- Needed: 600 a year, two per camera.
- Job: core of a hand knob that locks a 10 mm rod by squeezing a slit collet.
- Datum: the nut's lower face, z up, in mm.
- Stainless guide inside it: M18 x 1.5 male thread from z = 8.5 to 18. Below that is a plain land of 18.2 up to z = 6, with a 1.5 mm O-ring at z = 3.8 that must keep the grease in.
- Collet above the guide: largest diameter 14 from z = 18.5 to 19.5, then a cone of 14° a side up to z = 24.
- Hand wheel: 22 mm bore, z = 0 to 11.5, held by two M3 set screws at z = 2.5, 60° apart.
- Ring lever: 22 mm bore, z = 11.5 to 25.5, must turn with the nut without screws.
- Load: 2.5 N m by hand, about 690 N along the rod.
- Wet, gritty; greased at assembly.

Thread and cone must share one axis, or the collet grips on one side only. The nut is therefore turned from bar with seats, thread and cone in one chucking. Phosphor bronze runs on the stainless guide without galling and needs no coating.

The thread runs from z = 8.5 to 17.5, six pitches. Below it a smooth skirt of 18.3 mm slides over the guide's land and its O-ring. Above it a relief lets the threading tool run out. The cone starts at z = 20 with 13.75 mm, half a millimetre above the collet's land, so the cones meet before the land can touch. Through the relief, 690 N acts on 119 mm², about 6 MPa.

Outside there are two fits. The lower 11.5 mm is 21.96 mm, so the wheel slides on; two shallow dimples take its screws' tips. The upper part is 22.05 mm, a press fit for the ring lever.

The model, in CadQuery:

```python
"""Collet nut. The core of the knob: wheel and ring lever both turn it."""

from math import radians, tan
import cadquery as cq

JIG_POINT = 118
PLATE_Z = 188
PLATE_T = 5
DECK = PLATE_Z + PLATE_T
GUIDE_FLANGE_H = 6
GUIDE_L = 33.5
GUIDE_Z = PLATE_Z - GUIDE_FLANGE_H
GUIDE_NUT_H = 3.5
COLLET_D = 14
COLLET_LAND = 1
CONE_L = 4.5
CONE_ANGLE = 14
CONE_GAP = 0.5
LOCK_THREAD = 18
LOCK_RELIEF = 2.5
LOCK_NUT_D = 22
TAKE_UP = 1
SKIRT_BORE = 18.3
SKIRT_H = 8.5
KNOB_Z = DECK + GUIDE_NUT_H + TAKE_UP
WHEEL_T = 11.5
WHEEL_HUB_H = 5
WHEEL_ANGLE = 42
WHEEL_SCREWS, WHEEL_DIMPLE = (-90, -150), (3.1, 0.25)  # angles of the set screws in its hub, and their seats in the nut
RING_BORE_H, RING_PRESS = 14, 0.05


def half_section(profile):
    """The turned section from its corners (diameter, z)."""
    return cq.Workplane("XZ").polyline([(d / 2, z) for d, z in profile]).close()


def bore(d, depth, point):
    """A blind hole with a drill point, inwards along X from the nut's outside."""
    tip = d / 2 / tan(radians(point / 2))
    return (
        cq.Workplane("XZ", origin=(LOCK_NUT_D / 2, 0, WHEEL_HUB_H / 2))
        .polyline([(0, 0), (0, d / 2), (-depth, d / 2), (-depth - tip, 0)])
        .close()
        .revolve(360, (0, 0, 0), (1, 0, 0))
    )


def cone_d(depth):
    """The collet's diameter, so far from its land."""
    return round(COLLET_D - 2 * depth * tan(radians(CONE_ANGLE)), 3)


CONE_MOUTH, CONE_END, CONE_DEEP = cone_d(CONE_GAP), cone_d(CONE_GAP + CONE_L + 0.5), CONE_L + 0.5  # of the seats in guide and nut
COLLET_Z = GUIDE_Z + GUIDE_L + CONE_GAP - CONE_L

NUT_L, NUT_CONE = WHEEL_T + RING_BORE_H, COLLET_Z + CONE_L + COLLET_LAND + CONE_GAP - KNOB_Z
NUT_SEATS, NUT_RELIEF = (LOCK_NUT_D - 0.04, LOCK_NUT_D + RING_PRESS), (NUT_CONE - LOCK_RELIEF, NUT_CONE)  # the wheel slides on, the ring lever is pressed on
COLLET_NUT = [
    (SKIRT_BORE + 0.8, 0),
    (NUT_SEATS[0] - 2 * 0.3, 0),
    (NUT_SEATS[0], 0.3),
    (NUT_SEATS[0], WHEEL_T),
    (NUT_SEATS[1], WHEEL_T + 0.5),
    (NUT_SEATS[1], NUT_L - 0.6),
    (NUT_SEATS[1] - 2 * 0.6, NUT_L),
    (CONE_END, NUT_L),
    (CONE_END, NUT_CONE + CONE_DEEP),
    (CONE_MOUTH, NUT_CONE),
    (SKIRT_BORE, NUT_CONE),
    (SKIRT_BORE, NUT_RELIEF[0]),
    (LOCK_THREAD, NUT_RELIEF[0]),
    (LOCK_THREAD, SKIRT_H),
    (SKIRT_BORE, SKIRT_H - (SKIRT_BORE - LOCK_THREAD) / 2),
    (SKIRT_BORE, 1),
]

nut = half_section(COLLET_NUT).revolve(360, (0, 0, 0), (0, 1, 0))
for a in WHEEL_SCREWS:
    nut = nut.cut(bore(*WHEEL_DIMPLE, JIG_POINT).rotate((0, 0, 0), (0, 0, 1), a - WHEEL_ANGLE))

result = nut
```
